The robot stands on four wheels laid flat as feet. You are designing the rim inside the rubber tyre.

Datum: the tyre's middle plane and the upright axle's axis. The table is 13 mm below. The tyre has two beads, each 4.6 to 11 mm from the middle plane, with a free bore of 29.6 mm. They should sit slightly stretched. Between them the tyre is hollow, out to 48 mm in diameter.

The axle is a cross, 4.8 mm across with 1.85 mm arms. It comes from above and ends 7.9 mm below the middle plane. A fixed sleeve, 7.4 mm in diameter, surrounds it from 8.1 mm above the plane upwards.

When the robot is set down on one foot, 10.3 N pushes the tyre up along the axle. The rim must pass that to the sleeve. Make 400,000 a year.

The load runs along the axle, so the tyre must not creep up the rim. A ridge 9 mm wide and 33 mm in diameter stands between the beads, 1.3 mm above their seats. The seats are 30.4 mm in diameter and stretch the tyre by 0.8 mm.

The hub is 16 mm long. Its upper end is 0.1 mm from the sleeve, so it bears there and the axle's grip need not carry the weight. The cross hole grips over its middle 5 mm and widens toward both ends.

A 1.6 mm web joins hub and rim, with six thin spokes on each face to stiffen it. The outer wall is about 1.4 mm under the beads and 2.8 mm at the ridge. These sections suit moulding in ABS better than a solid disc would.

The mould parts at the middle plane and needs no slides. Its gate is on the ridge, where the tyre hides the mark.

CAD program (CadQuery, mm):

```python
"""Rim."""

import math
import cadquery as cq

DRAFT = 0.7
AXLE_D, AXLE_ARM = 4.8, 1.85  # the kit's cross axle
CROSS_GRIP = 0.09  # its hole grips the four tips, and drives by the flanks
SLEEVE_D = 7.4
RIM_D, RIM_W, RIM_WALL, RIDGE_D, RIDGE_W, HUB_W, SPOKES = 30.4, 20, 1.4, 33, 9, 16, 6


def turned(points):
    """A solid of revolution about z, from (radius, z) corners."""
    return cq.Workplane("XZ").polyline(points).close().revolve(360, (0, 0, 0), (0, 1, 0))


def post(diameter, z0, z1, draft=DRAFT):
    """A round boss or core pin, of that diameter at z0 and narrower toward z1."""
    return turned([(0, z0), (diameter / 2, z0), (diameter / 2 - abs(z1 - z0) * math.tan(math.radians(draft)), z1), (0, z1)])


def cross(diameter, arm, z=0):
    """The outline of a cross with round tips, at height z."""
    r, a = diameter / 2, arm / 2
    t = math.sqrt(r**2 - a**2)
    return (
        cq.Workplane("XY", origin=(0, 0, z))
        .moveTo(t, -a)
        .threePointArc((r, 0), (t, a))
        .lineTo(a, a)
        .lineTo(a, t)
        .threePointArc((0, r), (-a, t))
        .lineTo(-a, a)
        .lineTo(-t, a)
        .threePointArc((-r, 0), (-t, -a))
        .lineTo(-a, -a)
        .lineTo(-a, -t)
        .threePointArc((0, -r), (a, -t))
        .lineTo(a, -a)
        .close()
    )


def cut_eased_cross_hole(body, length):
    """A cross hole that grips in its middle and has draft toward both mouths."""
    grip = cross(AXLE_D - CROSS_GRIP, AXLE_ARM).extrude(length / 2, both=True)
    mouth = cross(AXLE_D + 0.1, AXLE_ARM + 0.1, 2.5).extrude(length / 2 - 2.5, taper=-0.55)
    return body.cut(grip).cut(mouth).cut(mouth.mirror("XY"))


edge, ridge = RIM_W / 2, RIDGE_W / 2
part = turned([(0, 0), (RIDGE_D / 2, 0), (RIDGE_D / 2 - 0.1, ridge - 0.6), (RIM_D / 2, ridge), (RIM_D / 2 - 0.07, edge), (RIM_D / 2 - RIM_WALL, edge), (RIM_D / 2 - RIM_WALL - 0.16, 0.8), (0, 0.8)])

# each bar makes two opposite spokes
bar = cq.Workplane("XY").rect(RIM_D - 1.6, 1.3).extrude(HUB_W / 2 - 1.5, taper=DRAFT)
for i in range(SPOKES // 2):
    part = part.union(bar.rotate((0, 0, 0), (0, 0, 1), i * 360 / SPOKES))

part = part.union(post(SLEEVE_D + 0.2, 0, HUB_W / 2))
part = part.union(part.mirror("XY"))

result = cut_eased_cross_hole(part, HUB_W)
```
